This part closes a bench heater from below and carries its hot stack and control board. Positions are x from the middle, y rearward and z from the bench, in mm.

- Case above: rim at z 5, outline 116 × 157.5 from y −81 to 76.5, front bowed to a radius of 145, corners rounded to 7.5 in front and 8 behind, wall 2.5. Its screw bosses, 6.2 wide with 2.4 pilots, end at (±48, −57, 20) and (±47, 66.8, 45).
- Hot stack: four spacers, 6.3 wide, stand at (±44, 10.5) and (±44, 52.5), feet at z 19.5. M3 screws reach 5 below that. Up to 30 N may land on one spacer.
- Control board: underside at z 11, holes at (±35, −44) and (±35, −2) for 2.2 screws reaching 4.9 below it. Buzzer at (−30, −27).
- A cut-out's reset button, 3 wide, points down at (0, 31.5) and must be reachable.
- Rubber feet 2.5 high go underneath.
- Flame-retardant; 4,000 a year.

Everything stands on this floor, so it is one moulding in flame-retardant polycarbonate, 2.5 mm thick. A lip 2.5 mm high fits inside the case wall with 0.3 mm of play and locates it.

Four hollow posts rise to the case's bosses. They are open from below, so short 2.9 mm screws do the work and the thick sections are cored. Each screw bears on a 2.5 mm end wall. Left free, the two rear posts would clear the lip by only 0.1 mm at the floor, and a blade of mould steel that thin won't last. So a web 7 mm wide and as high as the lip joins each of these posts to it, and leaves over 1 mm of steel on either side.

The spacers stand in sockets 6.9 mm wide and 1.2 mm deep, over bores for M3 inserts. With 30 N on one spacer, the ring under it sees about 1.6 MPa. Two spars, 10 mm high, run between the posts and through these bosses, and stiffen the floor there.

Eleven slots, 2 × 30 mm, vent the space under the heater. The middle one lies below the reset button, which a thin pin can reach. Three shorter slots let the buzzer out.

The part in CadQuery (millimetres):

```python
"""Base."""

import math
import cadquery as cq

FOOTPRINT = (58, -81, 76.5, 145, 7.5, 8)
FOOT_H = 2.5
DRAFT = 2
WALL = 2.5
SEAM_Z = 5
CASE_POSTS = [(s * x, y, z) for s in (-1, 1) for x, y, z in ((48, -57, 20), (47, 66.8, 45))]
POST_D = 9.6
POST_BORE = 6.4
PCB_BOSS = 4.4
PCB_PILOT = 1.8
PCB_PILOT_DEPTH = 5.8
CONTROL_AT = (0, -23, 11)
CONTROL_SCREWS = [(x, y) for x in (-35, 35) for y in (-21, 21)]
BUZZER_AT = (-30, -4)
BLOCK_Y = 31.5
BLOCK_Z = 44.5
PLATE = (97, 56, 9)
PLATE_Z = BLOCK_Z - PLATE[2]
PLATE_SCREWS = [(x, y) for x in (-44, 44) for y in (-21, 21)]
SPACER_H = 16
CLEAR_M3 = 3.4
INSERT_D = 4
INSERT_L = 5
SOCKET_D, SOCKET_H, SOCKET_WALL = 6.9, 1.2, 1.2
LIP_H, LIP_W, LIP_PLAY, VENT, VENT_PITCH = 2.5, 1.5, 0.3, (2, 30), 6
SPAR_X, SPAR_H = 45.5, 10
WEB_W = 7
tan = lambda degrees: math.tan(math.radians(degrees))


def outline(sizes, z, inset=0):
    """A rounded oblong with a bowed front, at height z."""
    half, front, rear, bow, r_front, r_rear = sizes
    x, y = half - inset, rear - inset
    corner = front + bow - math.sqrt((bow - inset) ** 2 - x**2)
    wire = (
        cq.Workplane("XY", origin=(0, 0, z))
        .moveTo(-x, corner)
        .threePointArc((0, front + inset), (x, corner))
        .lineTo(x, y)
        .lineTo(-x, y)
        .close()
        .val()
    )
    plan = cq.Face.makeFromWires(wire)
    plan = plan.fillet2D(max(r_front - inset, 1), [v for v in plan.Vertices() if v.Center().y < 0])
    plan = plan.fillet2D(max(r_rear - inset, 1), [v for v in plan.Vertices() if v.Center().y > 0])
    return plan.outerWire()


def drafted(inset, height, draft):
    """The footprint drawn out from the seam, narrowing by the draft angle."""
    far_inset = inset + abs(height) * tan(draft)
    sections = [outline(FOOTPRINT, SEAM_Z, inset), outline(FOOTPRINT, SEAM_Z + height, far_inset)]
    return cq.Workplane(obj=cq.Solid.makeLoft(sections, True))


def cone(x, y, top, r_low, r_top, height):
    """An upright cone with the centre of its top at (x, y, top)."""
    return cq.Workplane(obj=cq.Solid.makeCone(r_low, r_top, height, cq.Vector(x, y, top - height)))


def make_base():
    seat = PLATE_Z - SPACER_H
    base = drafted(0.2, FOOT_H - SEAM_Z, 20).faces("<Z").edges().fillet(2)

    # lip that locates the housing
    lip = drafted(WALL + LIP_PLAY, LIP_H, DRAFT).cut(drafted(WALL + LIP_PLAY + LIP_W, LIP_H, -1))
    base = base.union(lip)

    # spars that carry the heater stack to the posts
    front, rear = CASE_POSTS[0][1], CASE_POSTS[1][1]
    spars = (
        cq.Workplane("XY", origin=(0, 0, SEAM_Z))
        .pushPoints([(s * SPAR_X, (front + rear) / 2) for s in (-1, 1)])
        .rect(LIP_W, rear - front)
        .extrude(SPAR_H, taper=0.6)
    )
    base = base.union(spars)

    # webs that fill the 0.1 mm gap between the rear posts and the lip; the posts' bores are cut later
    web_front, web_rear = rear + POST_BORE / 2, FOOTPRINT[2] - WALL - LIP_PLAY - LIP_W / 2
    webs = (
        cq.Workplane("XY", origin=(0, 0, SEAM_Z))
        .pushPoints([(s * CASE_POSTS[1][0], (web_front + web_rear) / 2) for s in (-1, 1)])
        .rect(WEB_W, web_rear - web_front)
        .extrude(LIP_H, taper=0.6)
    )
    base = base.union(webs)

    # hollow posts that meet the housing's bosses
    for x, y, z in CASE_POSTS:
        height = z - SEAM_Z
        flare = height * tan(0.7)
        base = base.union(cone(x, y, z, POST_D / 2 + flare, POST_D / 2, height))
        base = (
            base.copyWorkplane(cq.Workplane("XY", origin=(0, 0, z)))
            .pushPoints([(x, y)])
            .hole(CLEAR_M3, WALL)
        )
        base = base.cut(cone(x, y, z - WALL, POST_BORE / 2 + flare, POST_BORE / 2, height))

    # bosses of the heater stack, with sockets for its spacers, and of the control board
    top = seat + SOCKET_H
    boss_r = SOCKET_D / 2 + SOCKET_WALL
    for x, y in PLATE_SCREWS:
        base = base.union(cone(x, BLOCK_Y + y, top, boss_r + 0.2, boss_r, top - SEAM_Z))
    base = (
        base.copyWorkplane(cq.Workplane("XY", origin=(0, BLOCK_Y, top)))
        .pushPoints(PLATE_SCREWS)
        .cboreHole(INSERT_D, SOCKET_D, SOCKET_H, SOCKET_H + INSERT_L + 1)
    )
    for x, y in PLATE_SCREWS:
        base = base.cut(cone(x, BLOCK_Y + y, top, 1.4, 1.57, top - SEAM_Z))

    cx, cy, cz = CONTROL_AT
    for x, y in CONTROL_SCREWS:
        base = base.union(cone(cx + x, cy + y, cz, PCB_BOSS / 2 + 0.2, PCB_BOSS / 2 + 0.1, cz - SEAM_Z))
    base = (
        base.copyWorkplane(cq.Workplane("XY", origin=CONTROL_AT))
        .pushPoints(CONTROL_SCREWS)
        .hole(PCB_PILOT, PCB_PILOT_DEPTH)
    )

    # vents under the heater and sound slots under the buzzer
    flare = 2 * WALL * tan(1)
    vents = (
        cq.Workplane("XY", origin=(0, BLOCK_Y, SEAM_Z - WALL))
        .rarray(VENT_PITCH, 1, 11, 1)
        .slot2D(VENT[1] + flare, VENT[0] + flare, 90)
        .extrude(WALL, taper=1)
    )
    sound_slots = (
        cq.Workplane("XY", origin=(cx + BUZZER_AT[0], cy + BUZZER_AT[1], SEAM_Z - WALL))
        .rarray(2 * VENT[0], 1, 3, 1)
        .slot2D(12 + flare, VENT[0] + flare, 90)
        .extrude(WALL, taper=1)
    )
    return base.cut(vents).cut(sound_slots)


result = make_base()
```
